When a robot's column has turned as far as it may, a pin under it runs into a pivoted steel dog on the base. Design the pin. All heights are measured down from the column's machined underside.

- Seat: a blind hole in ductile iron, 60 mm across and 60 mm deep, 270 mm from the turning axis.
- The dog's striking flank, when the dog is fully tipped, spans 30 to 63 mm below the underside. The pin must overlap at least 20 mm of it.
- The flank leans, so the push may land right at the pin's lower end.
- Push: 96 kN sideways, from either side, at the drive's peak.
- A reducer flange of 235 mm radius, centred on the turning axis, is screwed to the same underside.
- It must not work loose under blows, and a hard crash should bend it, not shatter it.
- 800 a year.

A plain cylinder with one shallow flat does this job from both sides. It stands 54 mm out of the column, so it overlaps 22 mm of the dog's flank once the 2 mm chamfer at its end is taken off.

The worst push lands at that chamfer, 52 mm from the seat: 96,000 x 52 / (π x 60³ / 32) = 235 MPa in bending. Tempered 42CrMo4 carries that well below yield. It is left tough, without surface hardening, so that a crash bends it.

The pin is turned 0.08 mm larger than its 60 mm hole and pressed in to the full 60 mm. That holds it without a screw or shoulder, and a 1.5 mm chamfer leads it in. At this diameter it clears the reducer's flange by 5 mm. The free end is left bare.

A flat, 0.5 mm deep, is milled along the pin's side from the inner end to 62 mm up, so that it opens 2 mm outside the hole and lets the air out as the pin goes in. Without it, the air from nearly 58 mm of the blind hole would be squeezed under the pin. With 1 mm of the stroke left, it would be at over 50 bar and push back with about 15 kN, and it would go on pushing once the pin was home. The flat takes less than 1% off the section modulus, but it ends in a small step close to where the pin bends most, and a hard crash could start a crack there. So the pin is pressed in with its flat facing the turning axis, square to the push, where bending hardly strains it.

The model, in CadQuery:

```python
"""Stop pin. z = 0 is the column's underside, and z points down, out of the column."""

import cadquery as cq

TIGHT = 0.04
STOP_PIN_D = 60
STOP_PIN_DEPTH = 60
STOP_PIN_OUT = 54
AIR_FLAT_DEPTH, AIR_FLAT_OUT = 0.5, 2  # the flat lets air out of the blind hole, and ends so far outside it

part = (
    cq.Workplane("XY", origin=(0, 0, -STOP_PIN_DEPTH))
    .circle(STOP_PIN_D / 2 + TIGHT)
    .extrude(STOP_PIN_DEPTH + STOP_PIN_OUT)
    .faces("<Z").edges().chamfer(1.5)
    .faces(">Z").edges().chamfer(2)
)

air_flat = (
    cq.Workplane("XY")
    .box(5, 20, STOP_PIN_DEPTH + AIR_FLAT_OUT, centered=(False, True, False))
    .translate((STOP_PIN_D / 2 + TIGHT - AIR_FLAT_DEPTH, 0, -STOP_PIN_DEPTH))  # +X faces the turning axis, square to the push
)

result = part.cut(air_flat)
```
